Collar, breast and shoulders of a tabletop android bust are one cover, fixed to a carrier round the neck. It bears only its own weight and a light touch. Datum: the neck's axis at table level, y to the back, z up.

- The carrier is a ring of 38 mm radius, its top at z 167.5.
- It offers two level seats at x ±65, y 9, z 172, and two bosses at radius 40, z 162, 36° to each side of the front, which face outward and 25° upward. All take 2.9 mm screws.
- The jaw sweeps over the throat: nothing above z 173 where y is less than -30.
- The cover goes on when the neck already stands.
- It should read as bare shoulders with collarbones, and be no wider than 300 mm.
- 100 are needed each year.

Since the neck is already in place, a closed collar could not go on. I leave the back open, and the shell slides on from the front. It is 252 mm wide with a 2.5 mm wall.

The collar's edge is low at the throat, about 170 mm up, under the jaw's sweep, and climbs to some 196 mm at the sides. Two collarbones stand up to 3 mm out of the surface with a shallow hollow between them.

A double-curved shape like this, at 100 a year, goes to sintered PA12, built standing on one shoulder tip, then sanded and painted.

Under each shoulder a 10 mm post reaches down to the carrier's seat. Its screw drops through a 7 mm hole from above and clamps a 5 mm floor, so the head is sunk well below the surface. At the collar, 8 mm bosses meet the carrier's, and the screw heads sit in shallow recesses.

The part in FreeCAD (millimetres):

```python
"""Shoulder shell. The origin is at table level, 10 mm in front of the neck's axis, so y is 10 more here than in the brief."""

import math
import FreeCAD as App
import Part
from FreeCAD import Vector

NECK_Y = 10
COVER_WALL = 2.5
CAPE_ROWS = [  # shoulder shell: degrees from the front, then radius from the neck and z, from the collar down
    (0, 41, 204, 41, 184, 43, 164, 58, 147, 69, 127, 75, 102), (25, 41, 204, 41, 184, 44, 164, 60, 148, 72, 129, 79, 104),
    (50, 42, 204, 42, 185, 47, 167, 67, 153, 84, 136, 97, 113), (68, 42, 205, 44, 188, 56, 172, 80, 159, 104, 144, 125, 124),
    (83, 43, 206, 48, 192, 64, 180, 89, 170, 114, 159, 139, 146), (97, 44, 206, 51, 195, 68, 185, 93, 176, 118, 167, 143, 157),
    (107, 44, 206, 51, 194, 68, 182, 91, 170, 115, 157, 138, 142), (120, 44, 205, 48, 190, 60, 174, 77, 156, 94, 136, 110, 114)]
COLLARBONE = [(0, 141, 0), (8, 140, 0.6), (22, 141, 3), (44, 145, 3), (67, 150, 2.5), (85, 155, 1.5), (105, 162, 0)]  # x, z of its crest, height
COLLARBONE_W, THROAT_PIT = 7, (147, 13, 9, 2)  # half width; the hollow between them: z, half width, half height, depth
COLLAR_LINE = [(-26, 169.5), (-21, 170.2), (-16.5, 173.5), (-12, 181.5), (-4, 190.5), (10, 195.5), (30, 198)]  # y, z
HEM_LINE = [(8, 111), (40, 120), (79, 129), (106, 139), (120, 150), (125, 166), (126, 180)]  # x, z
BACK_LINE = [(30, 26), (45, 27), (80, 42), (100, 60), (135, 60)]  # x, y
RIDGE_Y, HEM_FALL = 27, 0.35  # each shoulder rolls over its ridge, and behind it the hem falls
COLLAR_SCREW = (36, 44.5, 164, 25)  # degrees from the front, radius, z, degrees above level
SHOULDER_SCREW, SHOULDER_BOSS = (65, 19, 172), 5
Y = Vector(0, 1, 0)
Z = Vector(0, 0, 1)


def peg(at, along, d, length):
    return Part.makeCylinder(d / 2, length, at, along)


def bore(shape, at, along, d, depth, lead=0.3):
    """A hole from a face, with a lead-in."""
    return shape.cut(peg(at, along, d, depth)).cut(Part.makeCone(d / 2 + lead, d / 2, lead, at, along))


def spline(points, **options):
    line = Part.BSplineCurve()
    line.interpolate(Points=points, **options)
    return line.toShape()


def around(radius, angle, z=0, y=0):
    """The point that lies angle degrees from the front, on a circle about (0, y)."""
    return Vector(radius * math.sin(math.radians(angle)), y - radius * math.cos(math.radians(angle)), z)


def interval(xs, x):
    """Index of the last of xs that is not above x."""
    return sum(1 for v in xs if v <= x) - 1


def curve(rows):
    """Natural cubic spline through rows; gives the other columns for a value of the first."""
    xs, bends, ups = [r[0] for r in rows], [[0] * (len(rows[0]) - 1)], [0]
    for a, b, c in zip(rows, rows[1:], rows[2:]):
        p, q = b[0] - a[0], c[0] - b[0]
        pivot = 2 * (p + q) - p * ups[-1]
        bends.append([(6 * ((w - v) / q - (v - u) / p) - p * m) / pivot for u, v, w, m in zip(a[1:], b[1:], c[1:], bends[-1])])
        ups.append(q / pivot)
    bends.append(bends[0])
    for k in range(len(rows) - 2, 0, -1):
        bends[k] = [m - ups[k] * n for m, n in zip(bends[k], bends[k + 1])]

    def at(x):
        k = min(max(interval(xs, x), 0), len(xs) - 2)
        step = xs[k + 1] - xs[k]
        t = min(max((x - xs[k]) / step, 0), 1)
        return [(1 - t) * u + t * v + step ** 2 / 6 * (((1 - t) ** 3 - 1 + t) * m + (t ** 3 - t) * n) for u, v, m, n in zip(rows[k][1:], rows[k + 1][1:], bends[k], bends[k + 1])]
    return at


def both_sides(rows):
    return [(-r[0], *r[1:]) for r in rows[::-1] if r[0]] + list(rows)


def steps(*rows):
    """Values from the first to the last of rows (value, step), at steps that change gently."""
    xs = [r[0] for r in rows]
    out = xs[:1]
    while out[-1] < xs[-1]:
        k = interval(xs, out[-1])
        out.append(out[-1] + rows[k][1] + (rows[k + 1][1] - rows[k][1]) * (out[-1] - xs[k]) / (xs[k + 1] - xs[k]))
    return [xs[0] + (v - xs[0]) * (xs[-1] - xs[0]) / (out[-1] - xs[0]) for v in out]


def fan(*rows):
    half = steps(*rows)
    return [-a for a in half[:0:-1]] + half


def bell(*u, full=1):
    return math.exp(-sum(v * v for v in u) ** full)


def cape_form():
    """Collar, collarbones, breast and shoulders as one wall, lofted through upright sections round the neck."""
    row, bone, marks, sections = curve(both_sides(CAPE_ROWS)), curve(both_sides(COLLARBONE)), [0.02 + 0.205 * k for k in range(25)], []
    pit_z, pit_w, pit_h, pit = THROAT_PIT

    def spot(angle, t):
        v = row(angle)
        radius, z = curve([(k, v[2 * k], v[2 * k + 1]) for k in range(6)])(t)
        at = around(radius, angle, z, NECK_Y)
        crest, high = bone(at.x)
        relief = high * bell((z - crest) / COLLARBONE_W) - pit * bell(at.x / pit_w, (z - pit_z) / pit_h)
        return at + (Z - Y).normalize() * (relief * bell(angle / 85, full=8))
    for angle in fan((0, 6), (60, 6), (85, 3.5), (119, 4)):
        outer, side = [spot(angle, t) for t in marks], around(1, angle + 90)
        normals = [(spot(angle + 0.1, t) - spot(angle - 0.1, t)).cross(spot(angle, t + 0.01) - spot(angle, t - 0.01)).normalize() for t in marks]
        inner = [p + (n - side * n.dot(side)) * (COVER_WALL / (1 - n.dot(side) ** 2)) for p, n in zip(outer, normals)]
        sections.append(Part.Wire([
            spline(outer, Parameters=marks), Part.makeLine(outer[-1], inner[-1]),
            spline(inner[::-1], Parameters=marks), Part.makeLine(inner[0], outer[0])]))
    return Part.makeLoft(sections, True, False, False, 8)


def collar_plane(side):
    """At a collar screw, on the shell's surface; the normal points out."""
    angle, radius, z, slope = COLLAR_SCREW
    return around(radius, side * angle, z, NECK_Y), around(1, side * angle, math.tan(math.radians(slope))).normalize()


def breast_face():
    """The shell's outline from the front, drawn at the ridge."""
    right = [Vector(a, RIDGE_Y, b) for a, b in HEM_LINE]
    left = [Vector(-a, RIDGE_Y, b) for a, b in HEM_LINE]
    hem = spline(right)
    slope = hem.tangentAt(hem.FirstParameter)
    # the arc between the two hems runs on from both of them
    dip = right[0].x * math.tan(math.atan2(slope.z, slope.x) / 2)
    arc = Part.Arc(right[0], Vector(0, RIDGE_Y, right[0].z - dip), left[0]).toShape()
    top = Part.makePolygon([right[-1], Vector(right[-1].x, RIDGE_Y, 220), Vector(left[-1].x, RIDGE_Y, 220), left[-1]])
    return Part.Face(Part.Wire([hem, *top.Edges, spline(left), arc]))


cape, (x, y, z) = cape_form(), SHOULDER_SCREW
breast = breast_face()
part = cape.common(breast.extrude(Y * -150).fuse(breast.extrude((Y - Z * HEM_FALL) * 60)).removeSplitter())

line = [Vector(-60, a, b) for a, b in COLLAR_LINE]
rest = [Vector(-60, a, b) for a, b in [(60, 199), (60, 220), (-60, 220), (-60, COLLAR_LINE[0][1])]]
neck = Part.Face(Part.Wire([spline(line), *Part.makePolygon([line[-1], *rest, line[0]]).Edges]))
part = part.cut(neck.extrude(Vector(120, 0, 0)))

back = [Vector(a, b, 0) for a, b in both_sides(BACK_LINE) + [(135, 120), (-135, 120)]]
part = part.cut(Part.Face(Part.makePolygon(back + back[:1])).extrude(Z * 220))

for s in (1, -1):
    screw = Vector(s * x, y, z)
    post = peg(screw, Z, 10, 25).cut(cape.translated(Z))  # it ends inside the wall
    part = part.fuse(min(post.Solids, key=lambda solid: solid.CenterOfMass.z))
    part = part.cut(peg(screw + Z * SHOULDER_BOSS, Z, 7, 20))
    part = bore(part, screw, Z, 3.2, SHOULDER_BOSS)
    collar, out = collar_plane(s)
    part = part.fuse(peg(collar - out * 1.5, out * -1, 8, SHOULDER_BOSS - 1.5))
    part = part.cut(peg(collar - out * 0.8, out, 6.2, 5))
    part = part.cut(peg(collar, out * -1, 3.2, SHOULDER_BOSS))

result = part.removeSplitter()
Part.show(result)
```
